The two driven wheels of a small robot vacuum cleaner and the bevel pinion that turns them must stay fast on one axle, which runs greased in two ABS saddles, open below, at up to about 220 rpm. From the axle's middle, the saddles reach from 6.7 mm (6.65 mm at the axle's height, as their inner faces are drafted) to 9.6 mm on each side and have a bore of 2.15 mm; the plastic wheels are 4.5 mm wide, centred at 13.5 mm on each side; and the pinion's back must stay at 5.8 mm on one side, though its teeth push it outward against the saddle there. Each wheel carries 1.1 N, the tyres slip at 11 mN m in total, and 100,000 robots are built a year.

Three plastic pieces have to stop at exact places without spacers or clips, so the stops belong on the axle. Steel C10C is cold headed, which forms a flange and thinner ends from plain wire.

The journals are 2.0 mm, for 0.15 mm of clearance in the saddles. The flange, 3.4 mm across, reaches from 5.8 to 6.55 mm. The pinion stops against it, and it passes the tooth thrust to the saddle with about 0.1 mm of play.

Outside the saddles the ends step down to 1.6 mm, so each wheel stops on a conical shoulder at about 11.4 mm. The thin ends also let the pinion start on the axle freely. At 31 mm long, the tips stay 0.25 mm inside the wheels' outer faces.

A wheel's load bends the journal at the saddle's edge with 1.1 x 3.9 / 0.785 = 5.5 MPa, so strength does not set the size. The seats are knurled afterwards, as they pass the torque.

The part in CadQuery (millimetres):

```python
"""Axle. The flange stops the bevel pinion, and takes its thrust to the saddle."""

import cadquery as cq

PLAY = 0.2  # end play of what turns
LEAD_IN = 0.3
WHEEL_W = 4.5
TRACK = 27
AXLE_L = 31
SHAFT_D = 2
SHAFT_STEP = 0.4  # a shaft's seats are this much thinner than its journals, so that each wheel stops on a shoulder
WHEEL_SEAT_D = SHAFT_D - SHAFT_STEP
SADDLE_X = 6.7
AXLE_FLANGE_D = 3.4
BEVEL_BACK = 5.8


def turned(profile):
    """Revolves (radius, height) points about z."""
    return cq.Workplane("XZ").polyline(profile).close().revolve(360, (0, 0), (0, 1))


def shaft_end(d, z, way):
    """Profile points, from the bottom up, of a chamfered end that looks up (1) or down (-1)."""
    return [(d / 2, z - way * 0.2), (d / 2 - 0.2, z), (0, z)][::way]


def shaft_step(d, z, way):
    """The cone from a journal to the seat above (1) or below (-1) it; it stops in the lead-in of a hub whose face lies at z."""
    return [(d / 2, z + way * (LEAD_IN - SHAFT_STEP / 2)), ((d - SHAFT_STEP) / 2, z + way * LEAD_IN)][::way]


def shaft_flange(d, flange_d, z0, z1):
    return [(d / 2, z0), (flange_d / 2, z0), (flange_d / 2, z1), (d / 2, z1)]


def axle_profile():
    hub, thrust = (TRACK - WHEEL_W) / 2, SADDLE_X - 0.05 - PLAY / 2
    return [*shaft_end(WHEEL_SEAT_D, -AXLE_L / 2, -1), *shaft_step(SHAFT_D, -hub, -1), *shaft_flange(SHAFT_D, AXLE_FLANGE_D, BEVEL_BACK, thrust), *shaft_step(SHAFT_D, hub, 1), *shaft_end(WHEEL_SEAT_D, AXLE_L / 2, 1)]


result = turned(axle_profile())
```
